When a robot's tool is set up at a new site, the operator sights along a second pointed reference on the tool to judge its angle. This is that reference.

- It screws into an aluminium adapter: M5 thread, 8 mm deep, in a flat seat of 8 mm diameter.
- The point stands at least 45 mm from the seat and is fine enough to sight by, but must not pierce a hand.
- A sideways knock of 10 N at the point must not bend it.
- It is handled often and must stay bright without paint.
- Fitted and removed by hand.
- 1,500 a year.

Bright 7 mm bar in 303 stainless already has the body's size and finish, so only its two ends are turned. The 7 mm shoulder fits the 8 mm seat and squares the pin.

The point is 50 mm from the seat. Its last 14 mm taper to a 1 mm flat: fine enough to sight by, without a needle tip.

The M5 stud is 6.5 mm long and does not bottom in the 8 mm thread. An undercut, 3.9 mm in diameter and 1.5 mm long, lets the shoulder close on its seat. It is also the weakest section: 10 N at 51.5 mm gives 515 N mm, and 515 / 5.82 = 88 MPa, well under the steel's yield.

The model, in CadQuery:

```python
"""Side pin."""

import cadquery as cq

# half section as (diameter, z), with the 0.5 chamfer at the foot
SIDE_PIN = [
    (0, -6.5), (5 - 2 * 0.5, -6.5), (5, -6.5 + 0.5), (5, -1.5), (3.9, -1.5),
    (3.9, 0), (7, 0), (7, 36), (1, 50), (0, 50),
]

result = (
    cq.Workplane("XZ")
    .polyline([(d / 2, z) for d, z in SIDE_PIN])
    .close()
    .revolve(360, (0, 0, 0), (0, 1, 0))
)
```
